A drum-shaped radar, 76 mm in diameter, lies across a drone's chin. Each end is held by an upright metal tab, 2 mm thick and 62 mm wide at the drum's axis (37 mm behind it and 25 mm in front), whose edges are exposed to crops and hands. Each end needs a cap.

- Datum: the drum's axis on the tab's outer face.
- Two M4 threads in the drum's end lie 16 mm in front of and behind the axis. The tab has 4.5 mm holes there. The same two screws should hold drum, tab and cap.
- The drum's threads are 9 mm deep and start at the tab's inner face.
- The screws must stay tight in heat and vibration, or the radar loses its aim.
- It sits in full sun and is hit by leaves.
- 2,000 a year.

The cap continues the drum's outline over the tab, so it is a shallow round cup, 76 mm across and 8 mm high. The outer edge has a 3 mm radius, which lets leaves slide off. It is injection-moulded in ASA, which lasts in sun, with walls of 2.2 mm.

The screws also hold the radar, so they must not squeeze a thin hollow roof. Two posts, 10 mm across at the root, run from the roof to the rim's level and stand on the tab over its holes. Plastic posts alone wouldn't keep the radar's aim: in full sun ASA creeps, the joint would go slack, and the drum could turn by almost 1° in the tabs' 4.5 mm holes. Threadlocker keeps the screws from turning, but it can't keep up their pull. So each post holds a bought stainless steel sleeve, 8 mm long, 6 mm outside and 4.3 mm inside, which carries the force from the screw's head to the tab. The 7.6 mm head overlaps the cap by 0.8 mm all round and holds it.

The holes are 6.3 mm at the rim, where the sleeves go in, and taper for the mould to 6 mm at the roof, which centres them. The posts keep 1.7 mm of wall round the holes at the rim. An M4 × 16 screw passes 8 mm of cap and 2 mm of tab, and has 6 mm left in the drum's 9 mm thread.

Posts and rim all draw one way, so the mould needs no slides. The two posts lie symmetrically, and one shape fits both ends.

The model, in build123d:

```python
"""Radar cap."""

import math
from functools import cache
from build123d import *

Z = Vector(0, 0, 1)
BOTH = (1, -1)
CUT = Mode.SUBTRACT
COVER_WALL = 2.2
RADAR_D = 76
RADAR_SCREW = 16


def blended(points, radii, closed):
    """Straight lines through points, with an arc of the given radius in each corner."""
    stops = []
    for k, (here, r) in enumerate(zip(points, radii)):
        if not r:
            stops.append((here, None, here))
            continue
        back, on = (points[k - 1] - here).normalized(), (points[(k + 1) % len(points)] - here).normalized()
        half = math.radians(back.get_angle(on)) / 2
        stops.append((here + back * (r / math.tan(half)), here + (back + on).normalized() * (r / math.sin(half) - r), here + on * (r / math.tan(half))))
    edges = []
    for k, (start, middle, end) in enumerate(stops):
        if middle is not None:
            edges.append(Edge.make_three_point_arc(start, middle, end))
        if closed or k + 1 < len(stops):
            edges.append(Edge.make_line(end, stops[(k + 1) % len(stops)][0]))
    return Wire(edges)


def outline(corners, plane=Plane.XY):
    """A sketch face from corners (u, v) or (u, v, radius)."""
    if sum(a[0] * b[1] - a[1] * b[0] for a, b in zip(corners, [*corners[1:], corners[0]])) < 0:
        corners = corners[::-1]
    return Face(blended([plane.from_local_coords((*c[:2], 0)) for c in corners], [c[2] if len(c) > 2 else 0 for c in corners], True))


def boss(at, along, d, length, draft=1.5, mode=Mode.ADD):
    """A drafted post, d across at its root."""
    add(Solid.make_cone(d / 2, d / 2 - length * math.tan(math.radians(draft)), length, Plane(Vector(at), z_dir=along)), mode=mode)


def turned(profile, mode=Mode.ADD):
    """A profile of (radius, z) revolved about Z."""
    revolve(outline(profile, Plane.XZ), Axis.Z, mode=mode)


RADAR_CAP_H = 8


@cache
def make_radar_cap():
    r = RADAR_D / 2
    with BuildPart() as cap:
        turned([(r - COVER_WALL, 0), (r, 0), (r - 0.3, RADAR_CAP_H, 3), (0, RADAR_CAP_H), (0, RADAR_CAP_H - COVER_WALL), (r - COVER_WALL - 0.2, RADAR_CAP_H - COVER_WALL, 1)])
        for i in BOTH:
            boss((i * RADAR_SCREW, 0, RADAR_CAP_H - 1), -Z, 10, RADAR_CAP_H - 1)
            boss((i * RADAR_SCREW, 0, 0), Z, 6.3, RADAR_CAP_H, 1, CUT)  # for a steel sleeve, 6 outside, that takes the screw's force
    return cap.part


result = make_radar_cap()
```
